The floor and back of a 7.3 kg bench instrument carry its drive and most of its electrics; 3,000 are needed a year. From the centre of the 200 x 235 mm housing (rear corners R25, sides sweeping in at R345 to R32 front corners), the floor stays at least 1.6 mm inside that outline and takes feet at (±64, −92) and (±64, 96), M5 drive screws at (±70, −24) and (±70, 63), M4 cover posts at (±79, −82) and (±82, 98), an M4 earth stud at (−10, 92), a cable clip at (−80, −4), and a power supply at (±40, −98) and (±40, −54) that needs air from below. The back rises from y = 114 and leans in 2.5°; seen from behind, from its foot's middle, it takes a 27 x 31 mains inlet at (32, 23) with screws 36 apart, a 19 x 12.7 snap-in switch at (−6, 23), a 40 mm fan at (−37, 24), and a circuit board at (±50.5, 54.5) and (±50.5, 101.5).

Floor and back are one piece of 2 mm galvanised sheet, laser cut flat and bent once. One sheet needs one earth stud for both faces, and its zinc needs no paint that would insulate the earth joint.

The floor follows the housing 1.9 mm inside its outline, so the shell drops over it with 0.3 mm to spare. The back is 124 mm wide, which leaves 5 mm beside the fan, and 108 mm high, which leaves 4.4 mm above the upper board holes. Reliefs 3 mm wide free the ends of the bend, whose inside radius is 2 mm.

Fifteen slots of 30 x 3.5 mm lie under the supply as the air inlet. Seven more, also 3.5 mm wide, form the fan's grille; their webs are 2 mm, as wide as the sheet is thick. The narrow slots let air through and keep fingers out. All the fixing holes are cut with the outline, so their positions need no drilling jig.

The part in CadQuery (millimetres):

```python
"""Chassis."""

from math import asin, cos, radians, sin, tan
import cadquery as cq

width = 200
depth = 235
foot_z = 4
wall, wall_draft = 3, 2.5
front_r, side_r, side_y, rear_r = 32, 345, -20, 25  # the sides sweep in toward the front
lip_t = 1.4
posts = {70: [(-79, -82), (79, -82)], 100: [(-82, 98), (82, 98)]}  # by length
block_y = 25.5
throw = 1.5
drive_y = block_y - throw
legs = [(x, y) for x in (-70, 70) for y in (-48, 39)]
chassis_z, chassis_t, bend_r = 7, 2, 2
floor_z = chassis_z + chassis_t
back_w = 124
back_h = 108
relief_w = 3
back_angle = 90 + wall_draft
back = cq.Plane((0, depth / 2 - wall - 0.3 - (floor_z - foot_z) * tan(radians(wall_draft)), floor_z), (-1, 0, 0),
                (0, cos(radians(wall_draft)), sin(radians(wall_draft))))
inlet_at = (32, 23)
switch_at = (-6, 23)
inlet_screws = [(inlet_at[0] + x, inlet_at[1]) for x in (-18, 18)]
fan_at = (-37, 24)
fan_holes = [(x, y) for x in (-16, 16) for y in (-16, 16)]
fan_screws = [(fan_at[0] + x, fan_at[1] + y) for x, y in fan_holes[::3]]
vent_w, grille = 3.5, [18, 28, 34, 34, 34, 28, 18]
feet = [(x, y) for x in (-64, 64) for y in (-92, 96)]
stud_at, mains_clip = (-10, 92), (-80, -4)
supply_y = -76
supply_screws = [(x, supply_y + y) for x in (-40, 40) for y in (-22, 22)]
main_y = 78
main_screws = [(x, y) for x in (-50.5, 50.5) for y in (-23.5, 23.5)]


def plan(inset):
    """The outline at the foot of the shell."""
    turn = asin((side_y + depth / 2 - front_r) / (side_r - front_r))
    side_x = width / 2 - side_r
    end_x, end_y = side_x + side_r * cos(turn), side_y - side_r * sin(turn)
    front_x = side_x + (side_r - front_r) * cos(turn)
    rear_x, rear_y = width / 2 - rear_r, depth / 2 - rear_r
    return (
        cq.Workplane("XY", origin=(0, 0, chassis_z))
        .moveTo(-rear_x, depth / 2)
        .lineTo(rear_x, depth / 2)
        .tangentArcPoint((width / 2, rear_y), relative=False)
        .lineTo(width / 2, side_y)
        .tangentArcPoint((end_x, end_y), relative=False)
        .tangentArcPoint((front_x, -depth / 2), relative=False)
        .lineTo(-front_x, -depth / 2)
        .tangentArcPoint((-end_x, end_y), relative=False)
        .tangentArcPoint((-width / 2, side_y), relative=False)
        .lineTo(-width / 2, rear_y)
        .tangentArcPoint((-rear_x, depth / 2), relative=False)
        .close()
        .offset2D(-inset)
    )


bend_y = back.origin.y - bend_r * tan(radians(wall_draft)) - (bend_r + chassis_t) / cos(radians(wall_draft))
back_root = bend_r / cos(radians(wall_draft)) + (bend_r + chassis_t) * tan(radians(wall_draft))
standoffs = [(x, main_y + y) for x, y in main_screws]
base_screws = [(x, drive_y + y) for x, y in legs]


def chassis_floor():
    floor = (
        plan(lip_t + 0.5)
        .extrude(chassis_t)
        .pushPoints([(0, bend_y + 10)])
        .rect(back_w + 2 * relief_w, 20)
        .cutBlind(chassis_t)
        .pushPoints([(side * (back_w + relief_w) / 2, bend_y) for side in (-1, 1)])
        .rect(relief_w, 2 * relief_w)
        .cutBlind(chassis_t)
        .pushPoints([(7 * i, supply_y) for i in range(-7, 8)])  # air inlet
        .slot2D(30, vent_w, 90)
        .cutBlind(chassis_t)
    )
    for places, d in (([*feet, mains_clip, *supply_screws], 5.4), ([stud_at], 4), (base_screws, 5.5), (posts[70] + posts[100], 4.5)):
        floor = floor.pushPoints(places).circle(d / 2).cutBlind(chassis_t)
    return floor


def chassis_back():
    panel = (
        cq.Sketch()
        .push([(0, (back_root + back_h) / 2)])
        .rect(back_w, back_h - back_root)
        .reset()
        .vertices(">Y")
        .fillet(3)
        .reset()
    )
    inlet = (
        cq.Workplane(back)
        .center(*inlet_at)
        .rect(27.5, 31.5)
        .extrude(-chassis_t)
        .edges(cq.selectors.ParallelDirSelector(back.zDir))
        .fillet(1)
    )
    body = (
        cq.Workplane(back)
        .placeSketch(panel)
        .extrude(-chassis_t)
        .cut(inlet)
        .pushPoints([*inlet_screws, *standoffs])
        .circle(2.1)
        .cutBlind(-chassis_t)
        .pushPoints(fan_screws)
        .circle(1.7)
        .cutBlind(-chassis_t)
        .pushPoints([switch_at])
        .rect(19.2, 12.9)
        .cutBlind(-chassis_t)
    )
    for i, length in enumerate(grille, -3):  # air outlet
        body = (
            body.pushPoints([(fan_at[0] + i * (vent_w + chassis_t), fan_at[1])])
            .slot2D(length, vent_w, 90)
            .cutBlind(-chassis_t)
        )
    return body


bend = (
    cq.Workplane("XZ", origin=(0, bend_y, 0))
    .center(0, chassis_z + chassis_t / 2)
    .rect(back_w, chassis_t)
    .revolve(back_angle, (0, chassis_t / 2 + bend_r, 0), (1, chassis_t / 2 + bend_r, 0))
)

result = chassis_floor().union(bend).union(chassis_back())
```
